Oil at up to 105 °C and 0.5 bar must not escape where a porcelain bushing stands on a transformer's steel cover. The cover has a 70 mm hole. The porcelain's foot is 104 mm across, with a 2 mm edge radius, and a spigot below it, up to 69 mm across as fired, goes down through the hole. A nut clamps the joint with 20 kN, or anything from 14 to 27 kN depending on its grease; there is no stop to limit the squeeze. Steel and porcelain are both hard and not perfectly flat. Design the seal between them, for 6,000 bushings a year.

Two hard faces that aren't quite flat need a layer that yields and keeps pushing back. I use nitrile-bonded cork for transformer oil, a grade made for 3 to 20 MPa and 110 °C.

The ring has the foot's 104 mm outside and a 69.5 mm bore that passes the largest spigot. Between the edge of the hole and the foot's edge radius about 4000 mm² bear, so 20 kN gives 5 MPa, and the range from 14 to 27 kN gives 3.5 to 6.7 MPa, all within the grade.

It is 5 mm thick and I expect about 3.3 mm once tightened, to be tested. Since nothing stops the squeeze, the nut has to be tightened again after the cork settles. The shape is a plain die-cut ring from stock sheet.

CAD program (build123d, mm):

```python
"""Flange gasket."""

from build123d import *

BODY_D = 104
GASKET_BORE = 69.5  # passes the largest glazed spigot
FLANGE_GASKET = (BODY_D, GASKET_BORE, 5)  # on the tank 5 MPa and about 3.3 thick


def make_gasket(outside, bore, sheet):
    with BuildPart() as gasket:
        Cylinder(outside / 2, sheet, align=None)
        Hole(bore / 2)
    return gasket.part


result = make_gasket(*FLANGE_GASKET)
```
